Two upright walls, one on each side of a driverless truck's steered wheel, carry the drive unit on the chassis. Measured from the bulkhead's front face and the base plate's top, both of which the wall joins, a steel rail lies on the wall with its underside 242 mm up and runs 243.5 mm forward. Outside, a castor's carrier plate joins each wall between 85.5 and 95 mm up, from the bulkhead to 168.5 mm forward, and pushes up with 1.6 kN. On one side of the truck only, a hose clip is held by an M6 screw 96.5 mm forward and 69 mm up. Each rail brings up to 6 kN vertically, centred 21.2 mm outward of the wall's middle, and 1.3 kN sideways. The truck works indoors, and 600 walls are needed a year.

The sideways force decides the thickness. If the foot alone held the wall, 1,300 N x 242 mm on a section 243.5 long and 9.5 thick would give 85 MPa. The vertical 6 kN, 21.2 mm off the wall's middle, adds 35 MPa in bending and 3 MPa in compression. S355 plate takes these 123 MPa easily; the bulkhead's weld helps further.

The wall is a plain laser-cut rectangle, 243.5 x 242, so that its edges meet bulkhead, base plate and rail squarely for fillet welds. A window of 100 x 80 with 20 mm corners sits in its upper rear part. Beside it 143.5 mm of plate remain, and 6 kN over 1,367 mm² is under 5 MPa. The load's offset adds 59 MPa in bending there, and the sideways force, 102 mm above the window's lower edge, at most 61 MPa. Together that is under 125 MPa, which the plate takes too.

The clip's M6 thread goes right through the plate. Every wall has it, though only one side of the truck uses it, so one part serves left and right.

The part in OpenSCAD (millimetres):

```openscad
// Drive wall, seen from the side. Forward is -x, and the bulkhead's front face is x = -161.53; y = 0 is the floor, 54.5 below the base plate's top.

$fn = 96;

T2 = 2.28;
T10 = 9.53;
T16 = 15.88;
MAST_FRONT = -152;
PORT_Z = 25;
FACE_Y = MAST_FRONT - T10;  // the bulkhead's front
BEAM_Z = 15;
BEAM_H = 63.5;
BEAM_TOP = BEAM_Z + BEAM_H;
BASE_TOP = 54.5;
WALL_FRONT = -405;
RAIL_BAR = [44.45, 15.875];
WALL_WINDOW = [-235, 235, 100, 80];
HOSE_Z = BEAM_TOP + PORT_Z;
HOSE_CLIP_Y = -258;
HOSE_CLIP_SCREW = [0, 20];
DECK_TOP = 337.5;
DECK_Z = DECK_TOP - T16;
WEAR_SHIMS = 4;
RAIL_TOP = DECK_Z - WEAR_SHIMS * T2;

module rounded_rectangle(size, corner) {
    offset(r = corner)
        square([size[0] - 2 * corner, size[1] - 2 * corner], center = true);
}

top = RAIL_TOP - RAIL_BAR[1];

linear_extrude(height = T10)
    difference() {
        translate([WALL_FRONT, BASE_TOP])
            square([FACE_Y - WALL_FRONT, top - BASE_TOP]);
        translate([WALL_WINDOW[0], WALL_WINDOW[1]])
            rounded_rectangle([WALL_WINDOW[2], WALL_WINDOW[3]], 20);
        translate([HOSE_CLIP_Y, HOSE_Z] + HOSE_CLIP_SCREW)
            circle(d = 6);
    }
```
